A bin shed's lid is a tray of 0.5 mm sheet with 21 mm of depth inside its lips. A gas spring pushes on its left side, and this part carries that push to the left hinge. Plan distances are from the inner faces of the lid's left and rear rims. The hinge is centred 47.5 mm from the left rim, on the outside of the rear one; it has three M4 bolts, 23 mm apart and 12 mm below the skin. The spring's ball is 380 mm forward; its bracket has a foot 50 mm long that covers 14.5 to 24.5 mm from the left rim. The spring gives 50 N. Closing the lid by hand adds 9 N, 334 mm ahead of the ball. Condensation is normal. 3,000 are needed yearly.

The push has to reach the hinge without crossing the thin skin, so one piece runs from the spring's bracket to the hinge bolts. It is 2 mm galvanised sheet, laser cut and folded.

Most of it is an angle, 450 mm long, with a 14 mm leg beside the left rim. The 24 mm flat is just wide enough for the bracket's foot. Toward the rear the flat widens to 77 mm, because the hinge sits further in. There a 60 mm flange turns down 19 mm behind the rim, inside the lip, and takes the three hinge bolts.

Bending is greatest at the ball: 9 N × 334 mm = 3 Nm, about 30 MPa.

Six rivet holes tie it to the skin along its length, and two more go through the bracket. A hard jerk on the open lid may still mark the skin around them, which is to be tested.

The model, in CadQuery:

```python
"""Left stiffener. An angle along the lid's side; its rear end widens, and is folded down behind the hinge.

Drawn upside down: z = 0 lies against the skin, and +Z points down in use. The origin is the rear outer corner,
on the inner face of the rear rim and 0.5 mm in from that of the left rim; +X points to the rear, +Y to the lid's middle.
"""

import cadquery as cq

WIDTH, DEPTH, HEIGHT = 690, 775, 1125
LID_RIM, LID_GAP = 22, 3
CLEAR = {4: 4.5, 5: 5.5, 6: 6.6, 10: 10.5}
RIVET_HOLE = 3.3
T = 0.5
LEAF_T = 2
LEAF_L = 60
LEAF_SCREWS, LEAF_HOLE = (-23, 0, 23), 11
CURL_R = 2.1
KNUCKLE_R = CURL_R + LEAF_T
LID_AXIS = cq.Vector(0, DEPTH / 2 + KNUCKLE_R, HEIGHT - LID_RIM - LID_GAP / 2)
LID_HINGE = 297  # from the middle
LID_SCREW_DEEP = HEIGHT - LID_AXIS.z - LEAF_HOLE
RIB_T, RIB_L, RIB_W, RIB_LEG, RIB_FLANGE, RIB_PAD, RIB_TAPER = 2, 450, 24, 14, 19, 22, 60
RIB_X, RIB_Y = DEPTH / 2 - T, WIDTH / 2 - 2 * T
RIB_HINGE = LID_HINGE - RIB_Y
RIB_RIVETS = [(-15, -64), *[(-x, -11) for x in (15, 110, 270, 420, 442)]]
STUD_PLATE_T = 2
STUD_FOOT = (50, 10)
STUD_RIVET = 19
LID_STUD = 385
STUD_X = 332
STUD_H = 12
STUD_FOOT_Y = -STUD_PLATE_T - STUD_FOOT[1] / 2
LID_BALL = cq.Vector(0, LID_AXIS.y - LID_STUD, HEIGHT - T - RIB_T - STUD_H)
SIDES = (-1, 1)


def flange(plane, origin, length, top, t):
    """Folded up at the edge of a skin, bent to an inside radius of t."""
    return (
        cq.Workplane(plane, origin=origin)
        .moveTo(-4 * t, 0)
        .lineTo(-2 * t, 0)
        .tangentArcPoint((0, 2 * t), relative=False)
        .lineTo(0, top)
        .lineTo(-t, top)
        .lineTo(-t, 2 * t)
        .tangentArcPoint((-2 * t, t), relative=False)
        .lineTo(-4 * t, t)
        .close()
        .extrude(length / 2, both=True)
    )


STUD_RIVETS = [(LID_BALL.y + s * STUD_RIVET - RIB_X, STUD_X + STUD_FOOT_Y - RIB_Y) for s in SIDES]
hand = -1

bend, inner = 2 * RIB_T, RIB_HINGE - LEAF_L / 2
rivet_holes = (
    cq.Workplane("XY")
    .pushPoints(RIB_RIVETS + STUD_RIVETS)
    .circle(RIVET_HOLE / 2)
    .extrude(RIB_T)
)
screw_holes = (
    cq.Workplane("YZ")
    .pushPoints([(RIB_HINGE + y, LID_SCREW_DEEP - T) for y in LEAF_SCREWS])
    .circle(CLEAR[4] / 2)
    .extrude(-2 * RIB_T)
)
rib = (
    cq.Workplane("XY")
    .polyline([(-bend, -bend), (-RIB_L, -bend), (-RIB_L, -RIB_W), (-RIB_TAPER, -RIB_W), (-RIB_PAD, inner), (-bend, inner)])
    .close()
    .extrude(RIB_T)
    .union(flange("YZ", (-(RIB_L + bend) / 2, 0, 0), RIB_L - bend, RIB_LEG, RIB_T))
    .union(flange("XZ", (0, RIB_HINGE, 0), LEAF_L, RIB_FLANGE, RIB_T))
    .cut(rivet_holes)
    .cut(screw_holes)
)

result = rib if hand > 0 else rib.mirror("XZ")
```
